- Stiffens the overhanging top plate of a steel column that carries two hoists. Three alike per machine, 90 a year.
- Datum: the corner between the column's upright face and the underside of the top plate, which is 40 mm thick. Both are flat and square to each other.
- Two stand on the column's front, 130 mm to each side of the first hoist's axis, which is 286 mm out from the face.
- The third stands alone on the front plate's edge and points sideways. The second hoist's axis is 170 mm out from that edge, and 150 mm to one side of the gusset.
- Each hoist pulls down with 90 kN at its peak.
- Room: the plate reaches at least 290 mm out; 400 mm are free below it along the column. The second hoist's nut rises to 10 mm under the plate, within 68 mm of its axis.
- Indoors.

Each hoist hangs its load outside the column, so the top plate wants to bend down at the column's face. A triangular plate in the corner stops that with little steel.

The third gusset is the hardest loaded, as it stands alone: 90 kN × 0.17 m = 15.3 kN m. It is 20 mm thick and 280 mm deep at the column. Even if it took all of this moment, the stress there would be 15.3 × 10⁶ / (20 × 280² / 6) = 59 MPa. Further out the gusset gets shallower, and the 40 mm plate welded along its upper edge works with it.

It reaches 260 mm out. The sloping edge ends in lands of 30 mm at both tips, which leaves solid metal for the ends of the welds.

All three are plasma-cut from S355 plate, the column's own steel. Nothing on them needs machining, because the hoists' seats are faced on the top plate after welding.

The model, in OpenSCAD:

```openscad
// Column gusset.

$fn = 96;

thickness = 20;
profile = [[0, 0], [260, 0], [260, -30], [30, -280], [0, -280]];

rotate([90, 0, 0])
    linear_extrude(height = thickness, center = true)
        polygon(profile);
```
